- Sits behind the encoder of a small robot joint, holds the joint's circuit board and cools it. Datum: the encoder head's back face and axis; heights away from the head.
- Encoder head: 44 mm across; three M2.5 screws on a 37.5 mm circle at 90°, 210° and 330° clamp carrier and head.
- Board: 74 mm across, cut straight at x = 27 and y = 33 to let leads pass, underside at 7.5 mm, three M3 on a 66 mm circle at 60°, 180° and 300°.
- Its power transistors need cooling through a soft pad, 34 x 8 x 1 mm, centred at (-6, -23.5).
- A ball bearing, 17 x 23 x 4, steadies the encoder's turning hub. Its outer ring must be free to slide a little.
- Three leads of about 2 mm arrive at x = 30, y = 6 to 18, and must be held there, so that no twist reaches their plugs.
- All of it goes into an 81 mm bore, and at assembly a cover with an 80 mm hole must pass over it.
- 300 a year.

The carrier is a heat path first, so it is aluminium 6061-T6. Arms, lands and posts at several heights make it a milled part. Inside corners have a 3 mm radius, which a 6 mm end mill leaves by itself.

A 2 mm plate lies on the encoder head, and a 2 mm skirt round the head centres it. Three posts bring the board to 7.5 mm. Under the transistors a land rises to 6.7 mm, which squeezes the 1 mm pad to 0.8 mm. One post stands in this land, so heat also has a metal way down from the board's screw.

In the middle a 5 mm boss holds the bearing in a 23.01 mm seat, 4.3 mm deep. That leaves 0.3 mm for the outer ring to slide, so the bearing steadies the hub without loading it endwise.

An ear at the side has a slot 6 mm wide for a grommet that grips the arriving leads.

The model, in CadQuery:

```python
"""Small board carrier."""

import math
import cadquery as cq

PILOT_FIT = 0.01
STEADY_WIDTH = 4
STEADY_PLAY = 0.3
CARRIER_SKIRT, CARRIER_PLATE, CARRIER_BOSS, CARRIER_LAND, CARRIER_POST = 2, 2, 5, 6.7, 7.5  # from the encoder head's back
CARRIER_CORNER, POST_D, EAR_SLOT, EAR_WALL = 3, 6, 6, 1.5
BOARD_PCD = 66
BRAKE_ANGLES, POST_ANGLES = (30, 150, 270), (60, 180, 300)
BUS_LANE = 6.2
PLUS_LANE = 18.3
PAD_AT = (-6, -23.5)
PAD = (34, 8, 1)
CLEARANCE = {2.5: 2.9, 3: 3.4, 4: 4.5, 5: 5.5, 6: 6.6, 8: 9}

SMALL = dict(brake_pcd=37.5, brake_screw=(2.5, 25), head_d=44, steady=(17, 23), ear_x=30.1)


def polar(r, angle):
    return r * math.cos(math.radians(angle)), r * math.sin(math.radians(angle))


def brake_holes(m):
    return [polar(m["brake_pcd"] / 2, a) for a in BRAKE_ANGLES]


BOARD_HOLES = [polar(BOARD_PCD / 2, a) for a in POST_ANGLES]
LAND = (PAD[0] + 9, PAD[1] + 2)  # it takes in the post beside it
LAND_AT = (PAD_AT[0] + 3.5, PAD_AT[1])


def ear_slot(m):
    return m["ear_x"], (BUS_LANE + PLUS_LANE) / 2


def carrier_holes(m):
    return [(x, -y) for x, y in brake_holes(m)]


def round_inside_corners(body, height):
    """As an end mill leaves them."""
    return (
        body.faces(">Z").wires().toPending()
        .offset2D(CARRIER_CORNER)
        .offset2D(-CARRIER_CORNER)
        .extrude(-height, combine=False)
    )


def carrier_level(m_steady, boss):
    """What stands above the plate: the land for the thermal pad with its post, and lower, joined to it, the steady bearing's boss."""
    height = CARRIER_BOSS if boss else CARRIER_LAND
    level = (
        cq.Workplane("XY")
        .moveTo(*LAND_AT).rect(*LAND).extrude(height)
        .edges("|Z").fillet(CARRIER_CORNER)
        .moveTo(*BOARD_HOLES[2]).circle(POST_D / 2 + 0.5).extrude(height)
    )
    if boss:
        level = (
            level
            .moveTo(0, 0).circle(m_steady[1] / 2 + 2).extrude(height)
            .moveTo(0, LAND_AT[1] / 2).rect(m_steady[1] + 4, -LAND_AT[1]).extrude(height)
        )
    return round_inside_corners(level, height)


def carrier_plate(m):
    height = CARRIER_SKIRT + CARRIER_PLATE
    ear_width = EAR_SLOT + 2 * EAR_WALL
    ear_length = PLUS_LANE - BUS_LANE + ear_width
    plate = (
        cq.Workplane("XY", origin=(0, 0, -CARRIER_SKIRT))
        .moveTo(*LAND_AT).rect(LAND[0] + 2, LAND[1] + 2).extrude(height)
        .edges("|Z").fillet(CARRIER_CORNER + 1)
        .moveTo(0, 0).circle(m["head_d"] / 2 + 2.5).extrude(height)
    )
    for a in POST_ANGLES:
        plate = plate.moveTo(*polar(BOARD_PCD / 4, a)).slot2D(BOARD_PCD / 2 + POST_D + 2, POST_D + 2, a).extrude(height)
    plate = (
        plate
        .moveTo(*ear_slot(m)).slot2D(ear_length, ear_width, 90).extrude(height)
        .moveTo(m["ear_x"] / 2, (BUS_LANE + PLUS_LANE) / 2).rect(m["ear_x"], ear_length).extrude(height)
    )
    return round_inside_corners(plate, height)


m = SMALL

carrier = (
    carrier_plate(m)
    .union(carrier_level(m["steady"], True))
    .union(carrier_level(m["steady"], False))
    .union(cq.Workplane("XY").pushPoints(BOARD_HOLES).circle(POST_D / 2).extrude(CARRIER_POST))
)

# room for the steady bearing and the encoder head
seat, lip, depth = m["steady"][1] + PILOT_FIT, m["steady"][1] - 2, STEADY_WIDTH + STEADY_PLAY
cavity = (
    cq.Workplane("XZ")
    .polyline([
        (0, CARRIER_BOSS + 1),
        (lip / 2, CARRIER_BOSS + 1),
        (lip / 2, depth),
        (seat / 2, depth),
        (seat / 2, 0.3),
        (seat / 2 + 0.3, 0),
        (m["head_d"] / 2, 0),
        (m["head_d"] / 2, -CARRIER_SKIRT + 0.3),
        (m["head_d"] / 2 + 0.3, -CARRIER_SKIRT),
        (m["head_d"] / 2 + 0.3, -CARRIER_SKIRT - 1),
        (0, -CARRIER_SKIRT - 1),
    ])
    .close()
    .revolve(360, (0, 0), (0, 1))
)
carrier = carrier.cut(cavity)

ear = (
    cq.Workplane("XY", origin=(0, 0, -CARRIER_SKIRT))
    .pushPoints([ear_slot(m)])
    .slot2D(PLUS_LANE - BUS_LANE + EAR_SLOT, EAR_SLOT, 90)
    .extrude(CARRIER_SKIRT + CARRIER_PLATE)
)
carrier = carrier.cut(ear)

result = (
    carrier
    .copyWorkplane(cq.Workplane("XY", origin=(0, 0, CARRIER_PLATE)))
    .pushPoints(carrier_holes(m))
    .hole(CLEARANCE[m["brake_screw"][0]], CARRIER_PLATE)
    .copyWorkplane(cq.Workplane("XY", origin=(0, 0, CARRIER_POST)))
    .pushPoints(BOARD_HOLES)
    .hole(3, CARRIER_SKIRT + CARRIER_POST)
)
```
